A gearmotor drives a two-disc track sprocket on our robot chassis, and this piece connects them. It must transmit 0.3 N m all day and 1.0 N m at stall, in both directions, and come off with hand tools.

Distances from the gearbox face, along the shaft:
- fixed boss, 12 mm across, ends at 6.5 mm
- shaft, 6 mm across, ends at 21.5 mm; a flat, 2.5 mm from the axis, starts at 9.5 mm
- inner sprocket disc from 17.0 to 18.9 mm; its hole is 12.3 mm round with one flat 5.15 mm from the axis
- outer sprocket disc's inner face at 36.9 mm; an M4 screw through its centre reaches 6.1 mm further in

Dry use. We make 2,000 a year.

The inner disc's D-shaped hole settles the outside: 12 mm round with a flat 5 mm from the axis. At stall the flat's edge carries 1,000 / 3.3 = 300 N, which 6061-T6 bears. The part is turned, then the flat and cross holes are milled.

It starts 0.5 mm clear of the boss and is 29.9 mm long, so its far end meets the outer disc. An M4 thread there, 8 mm deep, clamps that disc.

The reamed 6.02 mm bore is 15.5 mm deep and leaves 1 mm beyond the shaft's tip. Two M3 set screws bear on the shaft's flat, 11.1 and 14.9 mm from the gearbox face. That places both between the start of the shaft's flat and the inner disc, where the coupling is still fully round and its 3 mm wall gives six threads. Loosening them frees the whole sprocket.

The model, in build123d:

```python
"""Coupling. Its motor end at z = 0, 7 mm from the gearbox face; flat and set screws toward -x."""

import math
from build123d import *

SHEET = 1.9  # the stock nearest 2 mm
M3 = 3
M4 = 4
THREAD_PITCH = {2: 0.4, 2.5: 0.45, 3: 0.5, 4: 0.7}
DRILL_POINT = 118
LEAD_IN = 0.3
TRACK_Y = 120
SPROCKET_STANDOFF_L = 18
SPROCKET_DISC_Y = SPROCKET_STANDOFF_L / 2 + SHEET
COUPLING_D = 12
COUPLING_FLAT = 5
COUPLING_M4_DEPTH = 8
SET_SCREW_AT = (4.1, 7.9)
SHAFT_D = 6
SHAFT_L = 15
BOSS_L = 6.5
FRAME_Y = 94
WEB_IN = FRAME_Y - SHEET
COUPLING_Y = WEB_IN + BOSS_L + 0.5
COUPLING_L = TRACK_Y + SPROCKET_STANDOFF_L / 2 - COUPLING_Y
COUPLING_FLAT_FROM = TRACK_Y - SPROCKET_DISC_Y - 0.2 - COUPLING_Y
COUPLING_BORE, COUPLING_BORE_L = SHAFT_D + 0.02, SHAFT_L + 0.5  # takes the 37GB520's 6 mm D shaft
BASE = (Align.CENTER, Align.CENTER, Align.MIN)
HANG = (Align.CENTER, Align.CENTER, Align.MAX)


def drilled(d, depth):
    """The room of a drilled hole, from z = 0 downward."""
    with BuildPart(mode=Mode.PRIVATE) as room:
        with BuildSketch(Plane.XZ):
            Polygon((0, 0), (0, -depth - d / 2 / math.tan(math.radians(DRILL_POINT / 2))), (d / 2, -depth), (d / 2, 0), align=None)
        revolve(axis=Axis.Z)
    return room.part


with BuildPart() as coupling:
    Cylinder(COUPLING_D / 2, COUPLING_L, align=BASE)
    add(drilled(COUPLING_BORE, COUPLING_BORE_L), rotation=(180, 0, 0), mode=Mode.SUBTRACT)
    chamfer([e for e in coupling.edges().filter_by(GeomType.CIRCLE) if not 0.1 < e.center().Z < COUPLING_L - 0.1], LEAD_IN)
    Hole((M4 - THREAD_PITCH[M4]) / 2)
    with Locations((0, 0, COUPLING_L)):
        Cylinder(M4 / 2, COUPLING_M4_DEPTH, align=HANG, mode=Mode.SUBTRACT)
    with Locations((-COUPLING_FLAT, 0, COUPLING_FLAT_FROM)):
        Box(COUPLING_D, COUPLING_D, COUPLING_L, align=(Align.MAX, Align.CENTER, Align.MIN), mode=Mode.SUBTRACT)
    with BuildSketch(Plane.YZ):
        with Locations(*[(0, z) for z in SET_SCREW_AT]):
            Circle(M3 / 2)
    extrude(amount=-COUPLING_D, mode=Mode.SUBTRACT)

result = coupling.part
```
